The front of the machine gets a raised badge, and I'd like you to do its face. It stands 55 mm in front of the front panel, on three round steel posts of 16 mm diameter. Measured from the machine's centre line and a datum height on the panel, the posts are at x = ±290, z = 45 and at x = 0, z = 175. A sheet rim behind the face will follow whatever outline you choose.

The free part of the panel runs from x = -855 to 855 and from z = -155 to 270. People brush past with their legs, so there must be no sharp corners, and nothing that holds the badge may show from the front. It is painted and stays indoors. 200 a year.

Two posts stand low and wide and one high in the middle, so the outline follows them: a trapezium 225 mm high that narrows upward. Its sides slope at 42°. All four corners have a 30 mm radius, which brings the greatest width to about 770 mm and leaves no sharp corner in the outline. Left square, as the laser cuts it, the front edge could still scratch a leg, so it is rounded to 0.5 mm all the way round before the plate is painted.

It is DC01 sheet, laser cut and left flat, its front edge rounded, then painted blue. The posts are welded to its back, so the front has no holes or screw heads. I use 3 mm because small welds mark thin sheet on its visible side.

The face weighs 136,500 mm² x 3 mm x 7.85 g/cm³ = 3.2 kg, about 1 kg a post.

The part in CadQuery (millimetres):

```python
"""Badge plate."""

import cadquery as cq

BADGE_H = 225
BADGE_HALF = (434, 184)
BADGE_R = 30
BADGE_T = 3
BADGE_EDGE_R = 0.5  # front edge, where legs brush past

BADGE_CORNERS = [(BADGE_HALF[0], 0), (BADGE_HALF[1], BADGE_H), (-BADGE_HALF[1], BADGE_H), (-BADGE_HALF[0], 0)]

plate = (
    cq.Workplane("XZ")
    .polyline(BADGE_CORNERS)
    .close()
    .extrude(BADGE_T)
    .edges("|Y")
    .fillet(BADGE_R)
    .faces("<Y")
    .edges()
    .fillet(BADGE_EDGE_R)  # the front faces -y
)

result = plate
```
